Two of these stand upright in the nose of a racing quadcopter, one each side of the camera, so we need 2,000 a year of one part that fits either side.

Datum: the deck's top face, with y from the craft's centre and the nose at -y, in mm. The camera pivots on an M2 screw at y = -34.5, 14.5 up. Pilots slacken the screws, set the tilt and tighten them; friction alone then holds it.

The deck is 2 thick, with a slot 2.3 wide from y = -36 to -32. The roof is also 2 thick. Its underside is 28.7 up at y = -27.1, where a post screw passes, and it falls 11 degrees rearwards. Measured along the roof from that screw, it has a slot from 3.7 to 7.6 behind and an open notch from 5.6 ahead to its front edge.

Blocks on the post fill the plate's plane: 6 long and 6.5 high at the deck, centred on y = -28, and 6 long and 6.8 deep under the roof screw. Crashes are frequent.

Friction has to hold the camera, so the plate must be flat and thin enough for an M2 screw to press it onto the camera's side. I use 2 mm 7075-T6, which also leaves 0.15 mm each side in the 2.3 mm slots. The pivot hole is 2.2 mm.

The plate has no fasteners of its own to deck or roof. One tab drops into the deck and two rise into the roof, each 1.9 mm long, so none stands proud of a 2 mm plate. A notch 6.3 mm wide fits round the post's upper block and fixes the plate fore and aft. At the deck the plate is cut away over the lower block and open to the rear.

Everything is routed through from one face. The part has no hand and fits both sides. Inside corners at the tabs and notches have a 0.55 mm radius for a 1 mm cutter. The front edge bulges about 8 mm ahead of the pivot. Two curved slots about the pivot and a straight slit are cut through the plate.

The model, in CadQuery:

```python
"""Camera plate. Drawn flat: its x and y are the aircraft's y and z. Heights start under the frame's bolt heads, so the deck's top face is at y = 11.3."""

import math
import cadquery as cq

BOLT_HEAD_H = 1.3
BOTTOM_T, ARM_T, PLATE_T = 3, 5, 2
Z_BOTTOM = BOLT_HEAD_H
Z_ARM = Z_BOTTOM + BOTTOM_T
Z_MIDDLE = Z_ARM + ARM_T
Z_DECK = Z_MIDDLE + PLATE_T
POST_Y = 28
SLOPE, Z_TOP = 11, 36.8
TOP_FRONT_S = -27.2
TAB_PLAY, TAB_R = 0.15, 0.55
TOP_TABS = [(-37.6, -33.3), (-23, -20.1)]
FOOT_TAB = (-35.4, -32.6)
TAB_H = 1.9
PIVOT_Y, PIVOT_Z = -34.5, 25.8
BOSS_W = 6
BOSS_H = 6.8
FOOT_H = 6.5  # height of the post's lower block
PLATE_SLOTS = [(6, 190, 212, 1.8), (9, -30, 25, 1.6)]  # about the camera pivot: radius, angles, width
PLATE_SLIT = ((-39, 29.8), (-36.6, 35), 1.2)


def on_top(s, height=0):
    """The (y, z) of a place s along the top plate, at a height over its upper face."""
    a = math.radians(SLOPE)
    return s * math.cos(a) + height * math.sin(a), Z_TOP - s * math.sin(a) + height * math.cos(a)


def outline(corners):
    """A closed wire of straight edges, with a tangent arc at each corner that has a radius."""
    turns = []
    for before, here, after in zip(corners[-1:] + corners[:-1], corners, corners[1:] + corners[:1]):
        p, radius = cq.Vector(*here[:2]), here[2] if len(here) > 2 else 0
        back, on = (cq.Vector(*before[:2]) - p).normalized(), (cq.Vector(*after[:2]) - p).normalized()
        half = math.acos(back.dot(on)) / 2
        reach = radius / math.tan(half)
        middle = p + (back + on).normalized() * (radius / math.sin(half) - radius)
        turns.append((radius, p + back * reach, middle, p + on * reach))
    last = turns[-1][3]
    wire = cq.Workplane("XY").moveTo(last.x, last.y)
    for radius, start, middle, end in turns:
        wire = wire.lineTo(start.x, start.y)
        if radius:
            wire = wire.threePointArc((middle.x, middle.y), (end.x, end.y))
    return wire.close()


def under_top(s, depth=0, radius=0):
    return (*on_top(s, -PLATE_T - depth), radius)


def arc_slot(radius, start, end, width):
    """A closed wire round a slot that is bent about the camera pivot."""
    def at(r, angle):
        a = math.radians(angle)
        return r * math.cos(a), r * math.sin(a)

    inner, outer, middle = radius - width / 2, radius + width / 2, (start + end) / 2
    return (
        cq.Workplane("XY", origin=(PIVOT_Y, PIVOT_Z, 0))
        .moveTo(*at(outer, start))
        .threePointArc(at(outer, middle), at(outer, end))
        .tangentArcPoint(at(inner, end), relative=False)
        .threePointArc(at(inner, middle), at(inner, start))
        .tangentArcPoint(at(outer, start), relative=False)
        .close()
    )


notch = BOSS_W / 2 + TAB_PLAY
(front_0, front_1), (rear_0, rear_1) = TOP_TABS
corners = [(-37.5, Z_DECK, 0.4), (FOOT_TAB[0], Z_DECK, TAB_R), (FOOT_TAB[0], Z_DECK - TAB_H, 0.3), (FOOT_TAB[1], Z_DECK - TAB_H, 0.3), (FOOT_TAB[1], Z_DECK, TAB_R),
           (-POST_Y - notch, Z_DECK), (-POST_Y - notch, Z_DECK + FOOT_H + TAB_PLAY, TAB_R), (-24, Z_DECK + FOOT_H + TAB_PLAY, 1), (-22.3, 24, 6), (-21.5, 33, 3),
           under_top(-17.5, 0, 0.4), under_top(rear_1, 0, TAB_R), under_top(rear_1, -TAB_H, 0.3), under_top(rear_0, -TAB_H, 0.3), under_top(rear_0, 0, TAB_R),
           under_top(TOP_FRONT_S + notch), under_top(TOP_FRONT_S + notch, BOSS_H + TAB_PLAY, TAB_R), under_top(TOP_FRONT_S - notch, BOSS_H + TAB_PLAY, TAB_R),
           under_top(TOP_FRONT_S - notch), under_top(front_1, 0, TAB_R), under_top(front_1, -TAB_H, 0.3), under_top(front_0, -TAB_H, 0.4),
           (-37.6, 37, 4), (-42.8, 25.5, 6)]

plate = outline(corners).extrude(PLATE_T)
for radius, start, end, width in PLATE_SLOTS:
    plate = plate.cut(arc_slot(radius, start, end, width).extrude(PLATE_T))

(y0, z0), (y1, z1), slit_w = PLATE_SLIT
slit = (
    cq.Workplane("XY", origin=((y0 + y1) / 2, (z0 + z1) / 2, 0))
    .slot2D(math.hypot(y1 - y0, z1 - z0) + slit_w, slit_w, math.degrees(math.atan2(z1 - z0, y1 - y0)))
    .extrude(PLATE_T)
)
pivot = cq.Workplane("XY", origin=(PIVOT_Y, PIVOT_Z, 0)).circle(1.1).extrude(PLATE_T)

result = plate.cut(slit).cut(pivot)
```
